A mechanic pumps a small jack with this lever, which slips into a socket of 21 mm bore and 51 mm depth; the bottom of the socket lies 13 mm from the pivot. Pumping takes about 20 N m at that pivot, should need no more than 60 N at the hand, and a rough user may push with 200 N at the far end. Pulled out, its other job is to turn the jack's release screw, which has a 10 mm stem with a 3 mm pin standing out across it to 24 mm overall; a rubber grip with a 19.6 mm bore, 92 mm deep, goes on the hand's end, and 2,000 are needed a year.

Tube serves both jobs, as it is light to swing and its open end fits over the release screw. A tube of 20 x 2 mm slides into the 21 mm socket with room for its coat, and its 16 mm bore clears the 10 mm stem.

At 486 mm long, the middle of the grip is about 453 mm from the pivot. The 20 N m then needs 44 N.

A push of 200 N at the end acts 435 mm from the socket's mouth. That is 87 N m on 464 mm³, or 188 MPa, so I use S355 for a good margin against a bent handle.

Across the lower end a notch 5 mm wide and 8 mm deep goes through both walls. It drops over the release screw's 3 mm pin and turns it like a key.

The tube is sawn, the notch milled, and the whole powder coated.

The part in FreeCAD (millimetres):

```python
"""Handle."""

import FreeCAD as App
import Part
from FreeCAD import Vector

WALL = 2
HANDLE_D, HANDLE_L, NOTCH_W, NOTCH_L = 20, 486, 5, 8  # the notch turns the release screw


def sleeve(outside, bore, length):
    return Part.makeCylinder(outside / 2, length).cut(Part.makeCylinder(bore / 2, length))


r = NOTCH_W / 2
sides = Part.makePolygon([
    Vector(-r, -HANDLE_D, NOTCH_L - r),
    Vector(-r, -HANDLE_D, -NOTCH_L),
    Vector(r, -HANDLE_D, -NOTCH_L),
    Vector(r, -HANDLE_D, NOTCH_L - r),
])
end = Part.Arc(
    Vector(r, -HANDLE_D, NOTCH_L - r),
    Vector(0, -HANDLE_D, NOTCH_L),
    Vector(-r, -HANDLE_D, NOTCH_L - r),
).toShape()
notch = Part.Face(Part.Wire([sides, end])).extrude(Vector(0, 2 * HANDLE_D, 0))

handle = sleeve(HANDLE_D, HANDLE_D - 2 * WALL, HANDLE_L).cut(notch)

result = handle
Part.show(result)
```
